- Turned by a dial on top of a robotic mower, it raises and lowers the cutting deck.
- Datum: the dial's axis, at the underside of a fixed bridge; depths are below it.
- Dial stem: 11.4 mm with two flats 8.2 apart, set 0.5 mm off centre, toward the deck's pin at mid-travel. It starts under a 12 mm journal at a depth of 0.3, ends at a depth of 7 and has a pilot for a 3.9 mm screw from below.
- The deck hangs by a level steel pin, 5 mm across, that points at the axis and ends 28 mm from it. It rests on the cam by weight, about 10 N.
- The pin's centre must move between depths of 5 and 45 over 288 degrees.
- A detent on the stem holds nine settings, 36 degrees apart.
- A cup round the cam leaves a radius of 44 mm, but only 38 where the motor's lead rises inside it; a motor below rises to a depth of 59.
- Dry, dusty, no upkeep. 30,000 a year.

40 mm over 288 degrees is a lead of 50 mm a turn. At the pin's contact, 31 mm from the axis, the ramp climbs at 14 degrees. With a friction of 0.2, turning it takes 10 N x 0.031 m x tan 26° = 0.15 N m, easy by hand. The ramp is steeper than the friction angle, 11 degrees, so it doesn't hold itself: when shaking frees the pin, the deck's weight turns the cam back with up to 10 N x 0.031 m x tan 14° = 0.08 N m, which the detent must hold. Acetal slides on steel without grease and is moulded to shape.

The cam is a drum of 26 mm radius with a helical ledge round it, out to 34 mm, so about 6 mm of the pin rests on it. The ledge runs on about 9 degrees past the lowest setting, but only 4 past the highest, where its end face leans back for the mould; the pin still bears over 1 mm short of that edge. It has no upper flank: the deck can ride up over a bump.

Drum and ledge are hollow from below, with walls of 2.5 mm, so thick sections don't sink and distort the ramp. The cam ends at a depth of 53 mm, 6 mm above the motor.

The socket for the stem copies its off-centre flats, so the cam goes on only one way round. A screw from below holds it.

The model, in CadQuery:

```python
"""Height cam, drawn at mid-travel with the deck's pin toward +x. z is the height above the lawn; the bridge's underside, from which depths are measured, is at z = 172."""

import math
import cadquery as cq

DRAFT = 1
HOUSING_HOLE = 4.4
SEAT_FLOOR = 2.5
STROKE = 40
FOLLOWER, FOLLOWER_Z, FOLLOWER_R = (5, 30), 147, 28  # ISO 8741
SETTINGS, STEP_ANGLE = 9, 36
DIAL_TURN = (SETTINGS - 1) * STEP_ANGLE
CAM_R, CAM_Z, CAM_WALL = (26, 34), (119, 171.7), 2.5
STEM_D, STEM_END, STEM_Z = 12, (11.4, 8.2), (165, 198.5)  # journal; diameter and flats of both ends
STEM_OFF = 0.5  # the flats lie off centre, so that cam and dial go on one way only


def cone(d, root, tip, draft=DRAFT):
    """A boss or core pin along z: d across at its tip, wider at its root by the draft."""
    height = abs(tip - root)
    root_r = d / 2 + height * math.tan(math.radians(draft))
    return cq.Workplane(
        obj=cq.Solid.makeCone(root_r, d / 2, height, cq.Vector(0, 0, root), cq.Vector(0, 0, math.copysign(1, tip - root)))
    )


def flatted(d, flats, z0, z1, play=0, off=0):
    """A round with two flats."""
    plane = cq.Workplane("XY", origin=(0, 0, z0))
    flat = plane.center(off, 0).rect(flats + play, 2 * d).extrude(z1 - z0)
    return plane.circle((d + play) / 2).extrude(z1 - z0).intersect(flat)


def ramp(drop, radius):
    """All that lies under the cam's helix, which ends in a sloping step."""
    lead, sweep_angle = STROKE * 360 / DIAL_TURN, DIAL_TURN + 18 - 3 * drop
    middle = FOLLOWER_Z - FOLLOWER[0] / 2 * math.hypot(1, lead / (2 * math.pi * (FOLLOWER_R + 0.5)))
    start = -DIAL_TURN / 2 - 9 + drop
    walls = []
    for k in range(25):
        angle = start + sweep_angle * k / 24
        z = middle + angle * lead / 360 - drop
        c, s = math.cos(math.radians(angle)), math.sin(math.radians(angle))
        corners = [(12, 110), (radius, 110), (radius, z), (12, z)]
        walls.append(cq.Wire.makePolygon([cq.Vector(r * c, r * s, h) for r, h in corners], close=True))
    step = (
        cq.Workplane("XY")
        .box(45, 20, 80, centered=False)
        .translate((0, 0, 110))
        .rotate((0, 0, CAM_Z[0]), (1, 0, CAM_Z[0]), 3)
        .rotate((0, 0, 0), (0, 0, 1), start + sweep_angle - 0.5)
    )
    return cq.Workplane(obj=cq.Solid.makeLoft(walls)).cut(step)


(r, big), (bottom, top), t = CAM_R, CAM_Z, CAM_WALL
seat = STEM_Z[0] - SEAT_FLOOR
result = (
    cone(2 * r, bottom, top, 0.6)
    .union(cone(2 * big - 1, bottom, top, 0.6).intersect(ramp(0, big + 4)))
    .cut(cone(2 * (r - t), bottom, top - t, 0.6))
    .cut(cone(2 * (big - t) - 1, bottom - 1, top, 0.6).intersect(ramp(t, big + 2)))
    .union(cone(STEM_D + 4, top - t, seat))
    .cut(flatted(*STEM_END, STEM_Z[0], top, 0.1, STEM_OFF))
    .cut(cq.Workplane("XY", origin=(0, 0, seat)).circle(HOUSING_HOLE / 2).extrude(SEAT_FLOOR))
)
```
